- Two of these stiffen the front cover of an IP54 electrical box, one near the top edge and one near the bottom: 2,000 a year.
- The cover is 1.5 mm steel sheet, 941 x 444, with a 25 deep rim. Its screws sit at x 70 and 577 only (mm from its left edge), z ±205 from mid-height.
- Foam round the edge, squeezed from 9 to 6 mm, pushes the cover outward as far as x 909. The end without screws must not bow and lose that squeeze.
- It joins the cover's inner face, which is painted afterwards.
- Free room behind that face: 60 deep, between the box's lips at x 78 and 881 and inside z ±192.
- A handle screw's head inside the cover reaches up to z 162 at x 432. The same rib must serve top and bottom.

Beyond its last screws the cover reaches over 300 mm with foam pushing on it, and flat 1.5 mm sheet is too limp for that. The rib adds depth where the sheet has none. It is an angle of 1.5 mm galvanised steel, cut by laser, bent once, spot-welded to the cover and painted with it.

The leg stands 40 mm deep: 1.5 × 40³ / 12 = 8,000 mm⁴. Half the cover's flat width gives 222 × 1.5³ / 12 = 62 mm⁴, and a 25 mm rim about 2,000.

At 780 mm long, the rib starts 19.5 mm from the first pair of screws and runs 292 mm past the last pair. It stops 11.5 mm short of the lip at each end.

The leg stands at z 180, 11 mm inside the lip. The foot turns toward mid-height and ends at z 164, 2 mm above the handle screw's head. With no holes or handed features, one piece fits both places.

The leg ends 41.5 mm behind the cover's front, 16.5 mm beyond the rim, so fingers meet it when the cover is off. Left as the laser cuts them, its edges would be sharp, so all of them are broken by 0.3 mm before the rib is bent.

The model, in FreeCAD:

```python
"""Cover rib, as it stands at the top.

x = 0 is its middle (479.5 from the cover's left edge), y runs back from the
cover's inner face, and z = 0 is the middle of the leg's sheet (180 above mid-height).
"""

import math

import FreeCAD as App
import Part
from FreeCAD import Vector

SHEET = 1.5
RIB_L = 780
RIB_H = 40
RIB_FOOT = 16
EDGE = 0.3  # break of the laser-cut edges, made before bending
t = SHEET
start = -RIB_L / 2
end = RIB_L / 2
radius = t  # inside of the bend

# centre of the bend
yc = t + radius
zc = -t / 2 - radius


def bend_point(r, angle):
    a = math.radians(angle)
    return Vector(start, yc + r * math.cos(a), zc + r * math.sin(a))


foot_out = Vector(start, 0, -RIB_FOOT)
foot_in = Vector(start, t, -RIB_FOOT)
tip_out = Vector(start, RIB_H, t / 2)
tip_in = Vector(start, RIB_H, -t / 2)

outer = [bend_point(radius + t, a) for a in (180, 135, 90)]
inner = [bend_point(radius, a) for a in (90, 135, 180)]

profile = Part.Wire([
    Part.LineSegment(foot_out, outer[0]).toShape(),
    Part.Arc(*outer).toShape(),
    Part.LineSegment(outer[2], tip_out).toShape(),
    Part.LineSegment(tip_out, tip_in).toShape(),
    Part.LineSegment(tip_in, inner[0]).toShape(),
    Part.Arc(*inner).toShape(),
    Part.LineSegment(inner[2], foot_in).toShape(),
    Part.LineSegment(foot_in, foot_out).toShape(),
])
sheet = Part.Face(profile).extrude(Vector(end - start, 0, 0))

# the laser cuts all edges but the four lines where the bend begins and ends
cut = [
    e for e in sheet.Edges
    if abs(e.CenterOfMass.x) > end - 1
    or e.CenterOfMass.y > RIB_H - 1
    or e.CenterOfMass.z < 1 - RIB_FOOT
]

result = sheet.makeChamfer(EDGE, cut)
Part.show(result)
```
